A servo for toy-brick robots turns its wheel through this part; with the wheel off, it drives the toy's own gears. Heights are from the gear's underside.

- A fixed 1.6 mm steel pin stands in it, up to 7.15 mm.
- An 8-tooth pinion, module 0.4, shifted by +0.4, drives it from 6.5 mm away, between −0.2 and 3.2 mm.
- A bush with a 5.48 mm bore surrounds it from 3.35 to 5.45 mm.
- Above that it fits cross holes for a 4.8 mm axle with 1.8 mm arms. The wheel's socket runs from 5.75 to 10.45 mm and bears on its end.
- A 1.4 mm screw enters from the end, down to 7.65 mm.
- It rests on a collar 2.7 mm across.
- Loads: 12.3 N sideways at 22.75 mm, 0.088 N·m, and 100 N downwards when the wheel is pushed on.
- 87 rpm, 30,000 a year.

Bending decides this part. The side load acts 17.3 mm above the cross's root, and 12.3 × 17.3 / 7 mm³ = 30 MPa. Gear, 5.4 mm journal and cross axle are therefore one moulding in glass-filled nylon, with no joint at the root. The journal blends into the axle over 0.4 mm, and the four flutes have rounded floors.

The bore is 7.6 mm deep. The steel pin thus supports the part past the root, and 0.45 mm above the pin's end keeps a hard push off it; the push goes to the collar. The screw's pilot, 1.1 mm, meets the bore from above.

The centres ask for 24 teeth. At 0.088 N·m they carry 18 N, or 18 / (3.2 × 0.4 × 0.34) = 41 MPa at their roots. A chamfered tip helps the toy's gears on. The gate sits in a well outside the collar's rubbing face.

CAD program (build123d, mm):

```python
"""Output gear. Gear, journal and cross axle in one; it turns on the output shaft and in the bush."""

import math
from build123d import *

AXLE_D, AXLE_ARM = 4.8, 1.8
TOWER_Z = 29.4
STAGES = [(0.2, 9, 31), (0.25, 9, 43), (0.3, 11, 32), (0.4, 8, 24)]
PRESSURE_ANGLE, SHIFT, PINION_ADDENDUM, TIP_CLEARANCE = 20, 0.4, 0.95, 0.2  # the last three in modules
BACKLASH = 0.05  # comes off the wheels' teeth; damp nylon takes up 0.015 of it
MOTOR_CENTRES, GEAR_CENTRES = 4, 6.5
RUN = 0.04
OUTPUT_Z, OUTPUT_FACE = 23.95, 3.2
GATE_WELL_D = 1.5
GATE_WELL_H = 0.3
OUTPUT_GATE_R = 2.3
SHAFT_D, SHAFT_L, SHAFT_Z = 1.6, 20, 11.1  # runs up into the cross axle and takes the wheel's overhang
SHAFT_ROOM = 0.45  # between its end and the floor of the output gear's bore
JOURNAL_D = 5.4
BLEND_H = 0.4
AXLE_TOP_Z = 34.4
WHEEL_SCREW_D = 1.4
WHEEL_PILOT_D = 1.1
BOTTOM = (Align.CENTER, Align.CENTER, Align.MIN)


def level(z):
    return Plane.XY.offset(z)


def polar(radius, angle):
    return radius * math.cos(angle), radius * math.sin(angle)


def rims(part, z, radius):
    """The circular edges of that radius at height z."""
    return [e for e in part.edges().filter_by(GeomType.CIRCLE) if abs(e.arc_center.Z - z) < 0.01 and abs(e.radius - radius) < 0.06]


def gear_radii(stage):
    """Profile shift, tip radius and root radius of a stage's pinion and of its wheel; the wheel's shift suits the centres."""
    module, small, large = STAGES[stage]
    centres = GEAR_CENTRES if stage else MOTOR_CENTRES
    shift = centres / module - (small + large) / 2 - SHIFT
    pinion_tip, wheel_tip = module * (small / 2 + SHIFT + PINION_ADDENDUM), module * (large / 2 + shift + 1)
    room = centres - TIP_CLEARANCE * module
    return (SHIFT, pinion_tip, room - wheel_tip), (shift, wheel_tip, room - pinion_tip)


def teeth_sketch(stage, pinion, z=0):
    """Involute teeth with round roots; the first tooth points along +x."""
    module, count = STAGES[stage][0], STAGES[stage][1 if pinion else 2]
    shift, tip, root = gear_radii(stage)[0 if pinion else 1]
    alpha, step = math.radians(PRESSURE_ANGLE), 2 * math.pi / count
    base, thinning = module * count / 2 * math.cos(alpha), 0 if pinion else BACKLASH / module
    foot = max(base, root + 0.35 * module)

    def half(radius):
        roll = math.acos(base / radius)
        return (math.pi / 2 + 2 * shift * math.tan(alpha) - thinning) / count + math.tan(alpha) - alpha - math.tan(roll) + roll

    flank = [(r, half(r)) for r in (foot, 0.6 * foot + 0.4 * tip, tip)]
    with BuildSketch(level(z)) as teeth:
        with BuildLine():
            for turn in (k * step for k in range(count)):
                rising, falling = ([polar(r, turn + side * a) for r, a in flank] for side in (-1, 1))
                ThreePointArc(*rising)
                ThreePointArc(rising[2], polar(tip, turn), falling[2])
                ThreePointArc(*falling[::-1])
                ThreePointArc(falling[0], polar(root, turn + step / 2), polar(foot, turn + step - half(foot)))
        make_face()
    return teeth.sketch


def gate_well(radius):
    """The well in a wheel's underside in which its gate breaks off."""
    with BuildPart() as well:
        with Locations((radius, 0)):
            Cone(GATE_WELL_D / 2, GATE_WELL_D / 2 - GATE_WELL_H / 2, GATE_WELL_H, align=BOTTOM)
    return well.part


shoulder, top, well = TOWER_Z - OUTPUT_Z, AXLE_TOP_Z - OUTPUT_Z, gate_well(OUTPUT_GATE_R)
journal, axle, bore = JOURNAL_D / 2, AXLE_D / 2, (SHAFT_D + RUN) / 2
with BuildPart() as gear:
    with BuildSketch(Plane.XZ):  # the journal blends into the axle, whose tip has a lead-in
        with BuildLine():
            Polyline((axle, shoulder + BLEND_H), (axle, top - 0.3), (axle - 0.3, top), (0, top), (0, 0), (journal, 0), (journal, shoulder))
            TangentArc((axle, shoulder + BLEND_H), (journal, shoulder), tangent=(0, -1))
        make_face()
    revolve(axis=Axis.Z)
    with BuildSketch(level(shoulder)):  # four flutes with rounded floors leave the cross
        with GridLocations(AXLE_D + AXLE_ARM, AXLE_D + AXLE_ARM, 2, 2):
            RectangleRounded(AXLE_D, AXLE_D, 0.4)
    cutter = extrude(amount=top, mode=Mode.PRIVATE)
    add(cutter.fillet(0.3, cutter.edges().group_by(Axis.Z)[0]), mode=Mode.SUBTRACT)
    extrude(teeth_sketch(3, False), OUTPUT_FACE)
    Cylinder(bore, SHAFT_Z + SHAFT_L + SHAFT_ROOM - OUTPUT_Z, align=BOTTOM, mode=Mode.SUBTRACT)
    chamfer(rims(gear, 0, bore), 0.15)
    with Locations((0, 0, top)):
        CounterSinkHole(WHEEL_PILOT_D / 2, WHEEL_SCREW_D / 2 + 0.05, top, 60)
    add(well, mode=Mode.SUBTRACT)

result = gear.part
```
